On a tracked carrier, each travel motor sticks out inward from a 25 mm steel mounting plate, where stones and mud reach it from behind. Design the guard round its rear half. Positions are from the motor's axis and the plate's inner face.

- The plate's rear edge is a 150 mm radius about the axis; the guard is joined to this plate.
- Nine M14 cap screws sit on a 220 mm circle, with heads 21 mm across and 14 mm high. They must stay reachable.
- The motor lies within 89 mm of the axis and ends 78 mm from the plate. Its hoses leave inward from there.
- A 10 mm skid plate ends in an upright tail, 136 to 146 mm behind the axis, whose edge is 70 mm from the plate. It is joined to the guard, and can push up with 42 kN when the machine grounds.
- 200 a year.

The guard has to fit between the screw heads, which reach 120.5 mm from the axis, and the plate's edge at 150 mm. A half ring of 136 mm inner and 142 mm outer radius does so: 15 mm stays free round the heads for a key, and 8 mm of plate remains outside for a weld.

It is a strip of 6 mm S235, laser-cut and rolled, then welded on edge to the plate. The strip is 70 mm wide, so its free edge meets the skid plate's tail and the hose ends stay clear.

A half ring is also a stiff bracket. If the whole 42 kN comes on its free edge, the moment at the plate is 42 kN × 70 mm = 2.9 kN m. The ring's section modulus is about 178,000 mm³, so the bending stress is only some 17 MPa.

The part in build123d (millimetres):

```python
"""Drive shield. A rolled half ring round the rear of the travel motor."""

import math
from build123d import *

SHIELD_R, SHIELD_W, SHIELD_T = 142, 70, 6


def outline(points):
    """A face through (x, y) or (x, y, radius of that corner)."""
    corners = []
    for before, p, after in zip(points[-1:] + points[:-1], points, points[1:] + points[:1]):
        at = Vector(*p[:2])
        if len(p) < 3:
            corners.append([at])
            continue
        a, b = (Vector(*before[:2]) - at).normalized(), (Vector(*after[:2]) - at).normalized()
        half = math.acos(a.dot(b)) / 2
        corners.append([at + a * (p[2] / math.tan(half)), at + (a + b).normalized() * (p[2] / math.sin(half) - p[2]), at + b * (p[2] / math.tan(half))])
    edges = [Edge.make_three_point_arc(*c) for c in corners if len(c) == 3]
    edges += [Edge.make_line(c[-1], d[0]) for c, d in zip(corners, corners[1:] + corners[:1]) if (c[-1] - d[0]).length > 1e-6]
    face = Face(Wire(edges))
    return face if face.normal_at().Z > 0 else -face


with BuildPart() as shield:
    revolve(Plane.XZ * outline([(SHIELD_R - SHIELD_T, 0), (SHIELD_R, 0), (SHIELD_R, SHIELD_W), (SHIELD_R - SHIELD_T, SHIELD_W)]), Axis.Z, 180)

result = shield.part
```
